A stepper motor's turning nut moves a lead screw up and down in a pipette. This part keeps the screw from turning and sets both ends of its travel. Heights count from the floor of the chassis, which is the lower stop.

- Chassis bore: 12.7 mm across at the floor, 13.6 mm at the motor's face, which lies at 44.4 mm and is the upper stop. A boss on that face is 8 mm across and 1.5 mm high.
- Travel between stops: 22 mm.
- Two opposite rails in the bore, 28.4 mm high, 2.2 mm wide at the floor and 1.65 mm at the top, reach in to 4.7 mm from the axis.
- The screw is M3, with a hexagon 4.5 mm across flats and 2 mm thick, whose underside is at 1.6 mm at the lower stop.
- A 6 mm magnet, screwed on from below, clamps the part; its face is then at -5.6 mm. The floor's hole is 6.8 mm, and 6.5 mm further down.
- Torque 4 N·mm, 12 N at the stops. 10,000 a year, running dry.

The stops are 44.4 mm apart and the travel is 22 mm, so the slider's body must be 22.4 mm tall. A solid block of that height would sink in the mould, so I make it a cup with walls of 1.2 to 1.6 mm, thinner at one flat, in acetal, which runs dry on the rails.

The cup is 12.4 mm across at its foot. Two slots, 2.5 mm wide there, straddle the rails. At the top of the travel the foot is 22 mm up and the rails still reach 6.4 mm higher, so it never leaves them. The motor's 4 N·mm puts less than 0.5 N on each rail. The cup's rim is open to 9.5 mm, so it passes the motor's boss and lands on the flat face.

The hexagon drops into a pocket 4.6 mm across flats. From there a 6 mm neck runs down through the floor to the magnet, which pulls hexagon and slider together. A flat on the side keeps the gate mark off the bore.

CAD program (CadQuery, mm):

```python
"""Slider."""

import math
import cadquery as cq

BUSH_SEAT = 141.5
HOUSING_TOP = 169
BUSH_STEP = 1.5
IRON_T = 2
STROKE = 17
BLOW_OUT = 5
IRON_Z = BUSH_SEAT + BUSH_STEP + BLOW_OUT
MAGNET_Z = IRON_Z + IRON_T
MAGNET_L = 20
SLIDER_Z = MAGNET_Z + MAGNET_L
SPINDLE_D = 3
HEX_AF = 4.5
HEX_T = 2
WEB = 1.6
RAIL_W = 2.2
GATE_FLAT = 5.75  # keeps the slider's gate off the chassis
DISC_Z = HOUSING_TOP + WEB + BLOW_OUT
HEX_Z = DISC_Z + WEB
MOTOR_Z = 215


def pad(origin, width, height, depth, draft=0.0):
    """A rectangular block that stands on a plane and widens away from it."""
    grow = depth * math.tan(math.radians(draft))
    return (
        cq.Workplane("XY", origin=origin)
        .rect(width, height)
        .workplane(offset=depth)
        .rect(width + 2 * grow, height + 2 * grow)
        .loft(ruled=True)
    )


top, r = MOTOR_Z - STROKE, SPINDLE_D / 2
points = [
    (r + 0.2, SLIDER_Z),
    (2.85, SLIDER_Z),
    (3, DISC_Z),
    (6.2, DISC_Z),
    (5.98, top),
    (4.75, top),
    (4.55, HEX_Z),
    (3.55, HEX_Z),
    (3.5, HEX_Z + HEX_T),
    (r + 0.05, HEX_Z + HEX_T),
    (r + 0.05, HEX_Z),
]
profile = [(x, z - DISC_Z) for x, z in points]

# the corners at the disc's underside and at the floor of the groove are rounded
section = (
    cq.Sketch()
    .polygon(profile + profile[:1])
    .vertices(cq.selectors.BoxSelector((2.9, -0.1, -1), (6.3, WEB + 0.1, 1)))
    .fillet(0.3)
)

slider = cq.Workplane("XZ").placeSketch(section).revolve(360, (0, 0, 0), (0, 1, 0))

hexagon = (
    cq.Workplane("XY", origin=(0, 0, WEB))
    .polygon(6, (HEX_AF + 0.1) / math.cos(math.radians(30)))
    .extrude(HEX_T)
)
slider = slider.cut(hexagon)

for side in (-1, 1):
    slider = slider.cut(pad((0, side * 6.4, 0), RAIL_W + 0.3, 4.4, top - DISC_Z, 0.6))
slider = slider.cut(pad((GATE_FLAT + 1, 0, 0), 2, 8, top - DISC_Z, 0.6))

result = slider
```
